Needed: the plate between a climbing robot's two front arms and the back of its tool slide, 40 a year. Datum: on the slide's flat back, at mid-height and midway between the arms; x along the slide, y toward the robot, z off the wall, in mm.

- Slide: back at y 0, z ±42, with a spine standing out to y 12 over z ±30. M5 threads at x ±32, z ±36. Cables leave the spine through an opening 44 wide and 36 high at x 0.
- Arms: front faces at y 20, x 48 to 68 on each side, M6 threads at x ±58, z −22 and +10.
- Four clamps grip the slide's edges. They sit on this part's top and bottom at z ±42, each with an M5 screw at x ±56, y 5.
- Load: 80 N along z, up to 386 to one side and 233 ahead. The slide and its tool, about 18 kg, also hang on this plate while the robot is on a vertical wall.
- Outdoors, with grinding dust.

The slide's spine stands in the way of a flat joint, so the plate straddles it. I mill it from 20 mm 6061-T6, 140 × 84 mm, with a channel 60.4 mm high. That leaves 0.2 mm round the spine, and the slide bears only on the flat strips above and below.

Behind the channel a 7.8 mm web remains. Four countersunk M6 screws go through it into the arms and are hidden once the slide is on. The side load of 80 × 0.386 = 31 N m becomes about 270 N at each arm, 116 mm apart. The slide and tool weigh about 180 N. Even if all of that sat 386 mm to one side, 180 × 0.386 = 69 N m would put 600 N on each arm, and its direct share another 90 N. Two M6 screws an arm, each good for several thousand newtons, carry that easily.

The strips are 11.8 mm high. Four M5 screws pass through their full depth into the slide, with 3 mm of metal beside each hole. The clamps' M5 threads go through the same strips from top and bottom. A 44 × 36 mm opening with rounded corners lets the cables straight through.

The part in FreeCAD (millimetres):

```python
"""Nose plate, in the robot's coordinates: the brief's datum lies at (0, -168, 190), and the axes point the same way."""

import FreeCAD as App
import Part
from FreeCAD import Vector

Y = Vector(0, 1, 0)
Z = Vector(0, 0, 1)
CLEARANCE = {3: 3.4, 4: 4.5, 5: 5.5, 6: 6.6, 8: 9}
SUNK_HEAD = 2.24  # times the thread


def pair(value):
    return -value, value


def grid(xs, ys, zs):
    """All points with these coordinates; each is one number or several."""
    xs, ys, zs = (v if isinstance(v, (tuple, list, range)) else (v,) for v in (xs, ys, zs))
    return [Vector(x, y, z) for x in xs for y in ys for z in zs]


NOSE_PLATE_Y = -148
NOSE_PLATE_T = 20
NOSE_PLATE_W = 140
NOSE_WEB_T = 7.8
NOSE_SCREW = 6
NOSE_SEATS = grid(pair(58), NOSE_PLATE_Y - NOSE_WEB_T, (168, 200))
CROSS_Y, CROSS_Z = -199, 190
CROSS = Vector(0, CROSS_Y, CROSS_Z)
BASE_REAR = 31
BASE_HALF = 42
SPINE_HALF = 30
DUCT_MOUTH = (44, 36, 8.5)
BASE_SCREW = 5
BASE_SEATS = grid(pair(32), BASE_REAR + NOSE_PLATE_T, pair(36))
TOE_Y = 36
TOE_SCREW = 5


def block(xs, ys, zs):
    low = Vector(min(xs), min(ys), min(zs))
    return Part.makeBox(*(abs(b - a) for a, b in (xs, ys, zs)), low)


plate_ys = (NOSE_PLATE_Y - NOSE_PLATE_T, NOSE_PLATE_Y)
plate = block(pair(NOSE_PLATE_W / 2), plate_ys, [CROSS_Z + z for z in pair(BASE_HALF)])

width, height, radius = DUCT_MOUTH
duct = block(pair(width / 2), plate_ys, [CROSS_Z + z for z in pair(height / 2)])
duct = duct.makeFillet(radius, [e for e in duct.Edges if abs(e.Length - NOSE_PLATE_T) < 1e-6])
plate = plate.cut(duct)

plate = plate.cut(block(pair(NOSE_PLATE_W), (NOSE_PLATE_Y - NOSE_WEB_T, CROSS_Y), [CROSS_Z + z for z in pair(SPINE_HALF + 0.2)]))

holes = []

# Clearance holes with their countersinks
d = CLEARANCE[NOSE_SCREW]
sink = round(SUNK_HEAD * NOSE_SCREW + 0.05, 1)
for seat in NOSE_SEATS:
    holes.append(Part.makeCylinder(d / 2, NOSE_WEB_T + 0.2, seat, Y))
    holes.append(Part.makeCone(sink / 2, d / 2, (sink - d) / 2, seat, Y))

# Clearance holes of the base screws
for seat in BASE_SEATS:
    holes.append(Part.makeCylinder(CLEARANCE[BASE_SCREW] / 2, NOSE_PLATE_T + 0.4, CROSS + seat + Y * 0.2, -Y))

# The tapped holes of the toe screws, at thread diameter, right through both flanges
for seat in grid(pair(56), TOE_Y, -BASE_HALF - 0.2):
    holes.append(Part.makeCylinder(TOE_SCREW / 2, 2 * BASE_HALF + 0.4, CROSS + seat, Z))

for hole in holes:
    plate = plate.cut(hole)

result = plate.removeSplitter()
Part.show(result)
```
